- Backbone of a knee exercising machine that lies on a bed. It guides a screw-driven carriage and ties two end housings together.
- Datum: x along the machine, y from the centre plane, z up from the bed. Screw axis at y 0, z 34.
- End faces at x 136 and 826. Each takes a bearing block with four M5 screws at (y ±9, z 13) and (±29, 44.5), and two 3 mm pins at (±19, 10), 8 deep.
- Steel plates bolt under it at z 7: M5 at x 156, 246, 730, 800, y ±19. The plate at x 156 and 246 carries the mains earth, which reaches the beam through its screws' threads.
- Carriage: 45 wide, z 19 to 49, on four 28 mm rollers with axes at z 24 and hubs out to y ±34.8. Tipping puts 820 N on a roller pair, up or down.
- A 4 mm fin rises from it at y 0; soft seals need edges at y ±8.
- A 4 mm cable must pass, clear of the carriage.
- Hinge parts sweep above z 77.
- Drips, disinfectant. 1,500 a year.

Tracks, screw holes and a cable duct all run the full 690 mm, so one extruded section can make them together. 6063-T6 extrudes well in 3 mm walls, and anodising gives the rollers a hard track. The oxide insulates, so the plates' screw holes are drilled and tapped after anodising: their bare threads earth the beam.

The section is 104 × 52 mm. Rollers run between a floor at z 10 and ledges at z 38.3, which leaves 0.3 mm over their 28 mm. Webs at y ±35 guide the roller hubs. Outside the webs lies a closed channel on each side, so the cable cannot touch the carriage.

The four screw ports open into the chamber through a slit, which saves the die four small cores. They are tapped M5, 16 deep, at both ends. Between y 4.5 and 24 the floor is thickened to 6 mm: it gives the plates' M5 screws enough thread and holds the blocks' pins. The slot is 16 mm wide, and the roof falls away from it to both sides.

CAD program (CadQuery, mm):

```python
"""Beam."""

import math
import cadquery as cq

BEAM_X = (136, 826)
BEAM_Y, BEAM_Z, BEAM_R, BEAM_WALL = 52, (7, 59), 18, 3
RIDGE_Y, ROOF_EDGE, SLOT_Y = 13, 38, 8
WEB_Y, LEDGE_Y = 35, 25
PORTS = [(s * y, z) for y, z in ((9, 13), (29, 44.5)) for s in (-1, 1)]
CHASSIS_BOLTS = [(x, s * 19) for x in (156, 246, 730, 800) for s in (-1, 1)]
SCREW_Z = 34
BLOCK_PIN, BLOCK_PIN_DEPTH, BLOCK_PINS = (3, 24), 8, [(s * 19, 10) for s in (-1, 1)]    # they set the screw's axis to the tracks
ROLLER_D = 28
TRACK_PLAY = 0.3
PORT_THREAD = 16
FLOOR_Z = 5


def tan(a):
    return math.tan(math.radians(a))


def heading(p, q):
    return math.degrees(math.atan2(q[1] - p[1], q[0] - p[0]))


ROLLER_Z = BEAM_Z[0] + BEAM_WALL + ROLLER_D / 2
LENGTH = BEAM_X[1] - BEAM_X[0]


def lathed(*profile):
    """A solid of revolution about z from (radius, z) corners."""
    return cq.Workplane("XZ").polyline(profile).close().revolve(360, (0, 0, 0), (0, 1, 0))


def reamed(d, depth):
    """A blind hole down from z = 0 for a pin that goes in so far."""
    r, end = d / 2, -depth - 1
    return lathed((0, 0), (r, 0), (r, end), (0, end - r / tan(59)))


def across(x=BEAM_X[0]):
    """A workplane in y and z at the given x."""
    return cq.Workplane("YZ", origin=(x, 0, 0))


def beam_outline(inset=0):
    """The beam's outside, drawn in y and z."""
    slope = heading((RIDGE_Y, BEAM_Z[1]), (BEAM_Y, ROOF_EDGE))
    half = [(BEAM_Y - inset, BEAM_Z[0] + inset), (BEAM_Y - inset, ROOF_EDGE - inset * tan(45 + slope / 2)),
            (RIDGE_Y + inset * tan(slope / 2), BEAM_Z[1] - inset)]
    return (
        across()
        .polyline(half + [(-y, z) for y, z in reversed(half)])
        .close()
        .extrude(LENGTH)
        .edges("|X")
        .filter(lambda e: abs(e.Center().y) > WEB_Y)
        .fillet(BEAM_R - inset)
    )


def beam_profile():
    """A slotted chamber with roller tracks and screw ports, and a closed cable channel on each side."""
    floor, ledge = BEAM_Z[0] + BEAM_WALL, ROLLER_Z + ROLLER_D / 2 + TRACK_PLAY
    port_y, port_z = PORTS[1]
    webs = (
        across()
        .moveTo(port_y - 4.5, 0)
        .lineTo(WEB_Y + BEAM_WALL, 0)
        .lineTo(WEB_Y + BEAM_WALL, 60)
        .lineTo(LEDGE_Y, 60)
        .lineTo(LEDGE_Y, ledge)
        .lineTo(WEB_Y, ledge)
        .lineTo(WEB_Y, floor)
        .lineTo(24, floor)
        .lineTo(24, floor + 3)
        .lineTo(port_y + 4.5, port_z)
        .threePointArc((port_y, port_z + 4.5), (port_y - 4.5, port_z))
        .close()
        .extrude(LENGTH)
        .mirror("XZ", union=True)
    )
    body = (
        beam_outline()
        .cut(beam_outline(BEAM_WALL).cut(webs))
        .edges("|X")
        .filter(lambda e: abs(abs(e.Center().y) - WEB_Y - BEAM_WALL) < 0.01)
        .fillet(1)
    )
    body = body.cut(across().center(0, BEAM_Z[1]).rect(2 * SLOT_Y, 10).extrude(LENGTH))
    body = body.cut(across().pushPoints(PORTS).circle(2.1).extrude(LENGTH))
    for y, z in PORTS:
        if z < SCREW_Z:
            slit = across().center(y, z + 2.5).rect(2.1, 5)
        else:
            slit = across().center(y - math.copysign(2.5, y), z).rect(5, 2.1)
        body = body.cut(slit.extrude(LENGTH))
    return body


def along(x, y, z, way):
    """Turns a piece's z toward +x or -x, its y staying up."""
    return cq.Location(cq.Plane(origin=(x, y, z), xDir=(0, way, 0), normal=(way, 0, 0)))


beam = beam_profile()
for x in BEAM_X:
    beam = beam.cut(across(x).pushPoints(PORTS).circle(2.5).extrude(PORT_THREAD, both=True))
beam = beam.cut(cq.Workplane("XY", origin=(0, 0, FLOOR_Z)).pushPoints(CHASSIS_BOLTS).circle(2.5).extrude(10))
pin_hole = reamed(BLOCK_PIN[0], BLOCK_PIN_DEPTH).val()
for x, way in zip(BEAM_X, (-1, 1)):
    for y, z in BLOCK_PINS:
        beam = beam.cut(cq.Workplane(obj=pin_hole.moved(along(x, y, z, way))))

result = beam
```
